The floating brush housing of a cleaning robot rocks a few degrees on two 4.4 mm plastic trunnions, each lying in an open-topped slot of a saddle, and each slot needs a lid that lets the trunnion turn. The saddle is a wall 3.8 mm thick at its flat top, which is 0.1 mm above the trunnion; from the trunnion's axis it runs 4.6 mm forward, and 7.5 mm behind the axis is a 6.4 mm boss, level with the top, for a 2.9 mm screw. If the robot catches on a sill, one trunnion may push up with 30 N, and with two per robot the yearly number is 120,000.

The lid is a small lever: the screw holds it at one end and the trunnion pushes up 7.5 mm away. I mould it in acetal, on which the trunnion slides without grease.

The plate is 6.4 mm wide, like the boss, and 2.4 mm thick. From the edge of the screw's head to the trunnion is about 4.7 mm, so 30 N bends it with 141 N mm. On a section modulus of 6.4 × 2.4² / 6 = 6.1 mm³ that is 23 MPa, well within what acetal bears.

One screw alone would let the plate swing aside. Two cheeks at the far end therefore reach 1.5 mm down, one on each side of the saddle, with 4.0 mm between them. They also steady the thin limb of the saddle in front of the slot. The screw's hole is 3.2 mm, and the plate is rounded there to follow the boss.

The part in build123d (millimetres):

```python
"""Pivot cap.

The origin is the screw's axis at the saddle's flat top, with x forward and z up.
FLOAT_PIVOT (the trunnion's axis, x and z) and CAP_SCREW_X are measured from the floor under the robot's centre.
"""

import math
from build123d import *

DRAFT = 0.6
CLEAR = 3.2
SIDES = (1, -1)  # left, right
FLOAT_PIVOT = (-40, 20)
CAP_SCREW_X = -47.5


def outline(*corners):
    """A polygon; a third number rounds that corner."""
    face = Face(Wire.make_polygon([c[:2] for c in corners]))
    for x, y, r in (c for c in corners if len(c) > 2 and c[2] > 0):
        face = rounded(face, r, (x, y))
    return face


def rounded(face, r, *near):
    return face.fillet_2d(r, [min(face.vertices(), key=lambda v: math.dist((v.X, v.Y), p)) for p in near])


def rect(x0, x1, y0, y1, r=0):
    return outline((x0, y0, r), (x1, y0, r), (x1, y1, r), (x0, y1, r))


def disc(d, x=0, y=0):
    return Pos(x, y) * Face(Wire.make_circle(d / 2))


def prism(face, z0, z1, draft=DRAFT):
    """The sketch at z0, extruded to z1; it narrows toward z1 by the draft."""
    solid = Solid.extrude(Pos(0, 0, z0) * face, (0, 0, z1 - z0))
    if not draft:
        return solid
    walls = [f for f in solid.faces() if abs(f.normal_at().Z) < 0.5]
    return solid.draft(walls, Plane((0, 0, z0), z_dir=(0, 0, z1 - z0)), draft)


def slab(face, z0, z1):
    return prism(face, z0, z1, 0)


def posts(places, d, z0, z1, draft=DRAFT):
    return [prism(disc(d, *p[:2]), z0, z1, draft) for p in places]


def post(d, z0, z1, place=(0, 0), draft=DRAFT):
    return posts([place], d, z0, z1, draft)[0]


def rod(d, z0, z1, place=(0, 0)):
    return post(d, z0, z1, place, 0)


def listed(features):
    return [s for f in features for s in (f if isinstance(f, list) else f.solids())]


def join(*features):
    add(listed(features))


def cut(*features):
    add(listed(features), mode=Mode.SUBTRACT)


reach = FLOAT_PIVOT[0] + 4.6 - CAP_SCREW_X
with BuildPart() as cap:
    join(slab(outline((-3.2, -3.2, 3), (reach + 0.5, -3.2, 0.5), (reach + 0.5, 3.2, 0.5), (-3.2, 3.2, 3)), 0, 2.4))
    join([slab(rect(reach - 1.8, reach, *sorted((s * 2, s * 3.2))), -1.5, 0) for s in SIDES])  # these cheeks straddle the saddle
    cut(rod(CLEAR, 0, 3))

result = cap.part
```
